Needed: 300 a year of the plate that supports the free end of a slide's ball screw. z runs outward from the base's end face, y from its underside, x from its centre line, in mm.
- Base: 88 wide; it alone bears on the machine's bed, which the plate must clear. M5 threads at (±38.5, 56) and (±37, 6); 4 mm dowels at (±28, 6), standing out 4. Until tightened, the plate must shift 0.2 any way, because the screw centres it.
- Screw axis (0, 52): bearing 22 across, z 0 to 6; circlip 16 across behind it; tip at z 8.5. The screw may grow 1. Nothing turning may show outside.
- Straight grease nozzle through (-29, 40); a 10 mm snap plug for a 4 mm wall closes its way.
- Buffer: M3 stud, 6 long, at (-39, 79).
- Stop pad: 48 by 8 pocket, 4 deep, y 27.5; 2,150 N in a stall.
- Cover: y 85, two M4, 31 apart, z 5.5.

The screw's tip sets the thickness: 8.5 mm of tail, 1 of growth and a 1.5 floor make 11. With that floor the seat is blind and nothing turns in the open.

The bearing's 22 mm seat is 7 deep, one more than the bearing, so it can slide as the screw warms. An 18 mm bore behind it clears the circlip.

The plate is milled from 6061-T6, with the seat and dowel sockets cut in one set-up. The sockets are 4.4 mm for 4 mm dowels, which gives the 0.2 of shift; the 5.5 mm screw holes allow it too.

The grease hole is 10 mm, sunk to 14 from inside so that 4 mm of wall remains for the plug to snap behind. In a stall the pad pushes the plate outward, mostly on the lower screws: 2,150 x 28.5 / 50 / 2 = 610 N each.

The part in OpenSCAD (millimetres):

```openscad
// Far plate. Seen from outside with y up, x runs to the right.

$fn = 96;
eps = 0.01;

WIDTH = 88;
PLATE_H = 85;
FAR_T = 11;
PLATE_LIFT = 0.5;  // the plates clear the bed, so that the base alone bears on it
AXIS_Z = 52;
EDGE = 0.5;  // chamfers on outer edges and the mouths of seats
BREAK = 0.3;  // chamfer on the outer rim of the grease hole
PITCH = [[3, 0.5], [4, 0.7]];
CLEAR = 5.5;  // for M5
CBORE_D = 9;  // for M5 cap screws
CBORE_H = 6;
DOWEL_L = 10;
DOWEL_IN = 6;
FAR_DOWEL_HOLE = 4.4;  // the far plate floats on its dowels, so that the nut centres its bearing before it is tightened
PLATE_SCREWS = [for (p = [[38.5, 56], [37, 6]], side = [-1, 1]) [side * p[0], p[1]]];
PLATE_DOWELS = [for (side = [-1, 1]) [side * 28, 6]];
ELBOW_Z = 8;
GREASE_D = 10;
GREASE_WALL = 4;
GREASE_SINK_D = 14;
COVER_SCREW_SPAN = 31;
NIPPLE_ANGLE = 202.5;
NIPPLE_SEAT = 23.5;
TAIL_L = 8.5;
FAR_W = 6;
FAR_D = 22;
FAR_FLOAT = 1;  // the far seat is blind, and leaves the screw room to grow
TAIL_ROOM_D = 18;
BUFFER_AT = [39, 79];
STOP_L = 48;
STOP_W = 8;
STOP_Z = 27.5;
STOP_IN = 4;
COVER_DEPTH = [9.5, 12];
BUFFER_DEPTH = [7, 8.5];
SLIP_DEPTH = DOWEL_L - DOWEL_IN + 1;

GREASE_PORT = [0, AXIS_Z] + (NIPPLE_SEAT + ELBOW_Z) * [cos(NIPPLE_ANGLE), sin(NIPPLE_ANGLE)];

// The room of a blind hole below z = 0: thread or seat at full size, then the drill with its 118 degree point.
module blind_hole(size, drill, depths) {
    full = depths[0];
    deep = depths[1];
    rotate_extrude() {
        polygon([[0, eps], [0, -deep - drill / 2 * tan(31)], [drill / 2, -deep], [drill / 2, eps]]);
        translate([0, -full]) square([size / 2, full + eps]);
    }
}

module tapped_hole(size, depths) {
    blind_hole(size, size - lookup(size, PITCH), depths);
}

// The room of a 45 degree chamfer on a round mouth at z = 0; the hole runs on toward +z.
module bevel(diameter, depth) {
    translate([0, 0, -eps])
        cylinder(h = depth + 2 * eps, r1 = diameter / 2 + depth + eps, r2 = diameter / 2 - eps);
}

// Hulls its child at both ends of a slot.
module slot(length, width) {
    hull()
        for (side = [-1, 1])
            translate([side * (length - width) / 2, 0, 0]) children();
}

// The block with its screw holes, stop pocket and cover threads.
// The inner face lies on z = 0, and y = 0 is the underside of the base.
module end_plate(thickness) {
    difference() {
        hull() {
            translate([-WIDTH / 2, PLATE_LIFT, EDGE])
                cube([WIDTH, PLATE_H - PLATE_LIFT, thickness - 2 * EDGE]);
            translate([-WIDTH / 2 + EDGE, PLATE_LIFT + EDGE, 0])
                cube([WIDTH - 2 * EDGE, PLATE_H - PLATE_LIFT - 2 * EDGE, thickness]);
        }
        for (p = PLATE_SCREWS)
            translate(p) {
                translate([0, 0, -eps]) cylinder(h = thickness + 2 * eps, d = CLEAR);
                translate([0, 0, thickness - CBORE_H]) cylinder(h = CBORE_H + eps, d = CBORE_D);
            }
        translate([0, STOP_Z, 0]) {
            slot(STOP_L, STOP_W)
                translate([0, 0, -eps]) cylinder(h = STOP_IN + eps, d = STOP_W);
            slot(STOP_L, STOP_W) bevel(STOP_W, EDGE);
        }
        for (side = [-1, 1])
            translate([side * COVER_SCREW_SPAN / 2, PLATE_H, thickness / 2])
                rotate([-90, 0, 0]) tapped_hole(4, COVER_DEPTH);
    }
}

difference() {
    end_plate(FAR_T);

    for (p = PLATE_DOWELS)
        translate(p) rotate([180, 0, 0])
            blind_hole(FAR_DOWEL_HOLE, FAR_DOWEL_HOLE, [SLIP_DEPTH, SLIP_DEPTH]);

    translate([0, AXIS_Z, 0]) {
        translate([0, 0, -eps]) cylinder(h = FAR_W + FAR_FLOAT + eps, d = FAR_D);  // 22 H7, in which the 6900 floats
        translate([0, 0, -eps]) cylinder(h = TAIL_L + FAR_FLOAT + eps, d = TAIL_ROOM_D);
        bevel(FAR_D, EDGE);
    }

    translate([-BUFFER_AT[0], BUFFER_AT[1], 0])
        rotate([180, 0, 0]) tapped_hole(3, BUFFER_DEPTH);

    translate(GREASE_PORT) {
        translate([0, 0, -eps]) cylinder(h = FAR_T + 2 * eps, d = GREASE_D);
        translate([0, 0, -eps]) cylinder(h = FAR_T - GREASE_WALL + eps, d = GREASE_SINK_D);
        translate([0, 0, FAR_T]) rotate([180, 0, 0]) bevel(GREASE_D, BREAK);
    }
}
```
